One 150 N gas strut carries the lid of a benchtop centrifuge. A bracket on the base holds its foot, and an identical one under the lid holds its head.
- Strut: its eye is 15 mm across and 9 mm wide, with its axis 18 mm from the mounting face. It turns on a sleeve, 8 mm in diameter and 10 mm long, whose end an M5 screw presses against the bracket.
- Mounting face: two M5 fasteners 28 mm apart, evenly about the eye, 13 mm from the sleeve's end on the strut's side.
- Motion: at the lid, the strut swings from 5° on one side of the perpendicular to 60° on the other, 37,500 times.
- Room: from 8 mm below the lid, the upper bracket passes through an opening that reaches 22 mm ahead of the eye's axis, 44 mm behind it and 7 mm beyond the sleeve's end.
- Quantity: 6,000 a year.

A single bend does this job: an L of 4.76 mm S235 steel, laser cut and zinc plated. Its foot runs 19 mm back under the strut, where the fasteners are, and the eye turns 5.7 mm above it.

The strut pushes beside the upright, so it bends it: 150 N x 7.4 mm = 1,110 N mm. At the eye's screw 28 mm of width is left, which gives about 10 MPa. Strength therefore doesn't set the thickness. The thread does: 4.76 mm holds the M5 screw over nearly its own diameter, with no nut behind.

The bend's 6.2 mm inside radius ends 11 mm above the mounting face. The sleeve begins at 14 mm, so it bears on flat metal.

With the lid open, the strut pushes along the foot: 150 x sin 60° x 18 = 2,340 N mm, or 84 N on fasteners 28 mm apart. The upright is 40 mm wide, 2 mm clear of the opening's front edge, and tapers to 16 mm at its end.

The part in build123d (millimetres):

```python
"""Strut lug."""

from build123d import *

HEAVY = 4.76
CLEAR = {3: 3.4, 4: 4.5, 5: 5.5, 6: 6.6}
STRUT_Y = 156
STRUT_EYE = 9
LUG_HEIGHT = 18
LUG_PITCH = 28
LUG_Y = STRUT_Y + STRUT_EYE / 2 + 0.5
LUG_SCREW_Y = LUG_Y - 13


def folded(points, t, r=None):
    """The section of a bent sheet, from the corners of its middle line; the inside radius is one thickness unless given."""
    with BuildSketch() as section:
        with BuildLine():
            FilletPolyline(*points, radius=(r or t) + t / 2)
        trace(line_width=t)
    return section.sketch


def turned(profile):
    """A solid of revolution about z, from (radius, height) corners; a third number rounds that corner."""
    with BuildPart() as part:
        with BuildSketch(Plane.XZ):
            add(rounded(profile))
        revolve(axis=Axis.Z)
    return part.part


def rounded(corners):
    """A polygon; a third number rounds that corner."""
    with BuildSketch() as outline:
        add(Face(Wire.make_polygon([c[:2] for c in corners])).located(Location()))
        for x, y, r in (c for c in corners if len(c) > 2):
            fillet(outline.vertices().sort_by_distance((x, y, 0))[0], r)
    face = outline.face()
    return face if face.normal_at().Z > 0 else -face


def holes(plane, places, d, depth, blind=False):
    """Cuts round holes to that depth on both sides of the plane, in the piece being built; a blind one ends in the drill's point."""
    tip = depth + 0.3 * d * blind
    hole = turned([(0, -tip), (d / 2, -depth), (d / 2, depth), (0, tip)])
    add([plane.location * Pos(*p) * hole for p in places], mode=Mode.SUBTRACT)


m = HEAVY / 2
with BuildPart() as lug:
    with BuildSketch(Plane.YZ):
        add(folded([(-19, m), (m, m), (m, LUG_HEIGHT + 8)], HEAVY, 6.2))
    extrude(amount=LUG_PITCH / 2 + 6, both=True)
    with BuildSketch(Plane.XZ):
        add(rounded([(-21, -1), (21, -1), (21, LUG_HEIGHT - 4), (8, LUG_HEIGHT + 8), (-8, LUG_HEIGHT + 8), (-21, LUG_HEIGHT - 4)]))
    extrude(amount=20, both=True, mode=Mode.INTERSECT)
    holes(Plane.XZ, [(0, LUG_HEIGHT)], 5, HEAVY)
    holes(Plane.XY, [(s * LUG_PITCH / 2, LUG_SCREW_Y - LUG_Y) for s in (-1, 1)], CLEAR[5], HEAVY)

result = lug.part
```
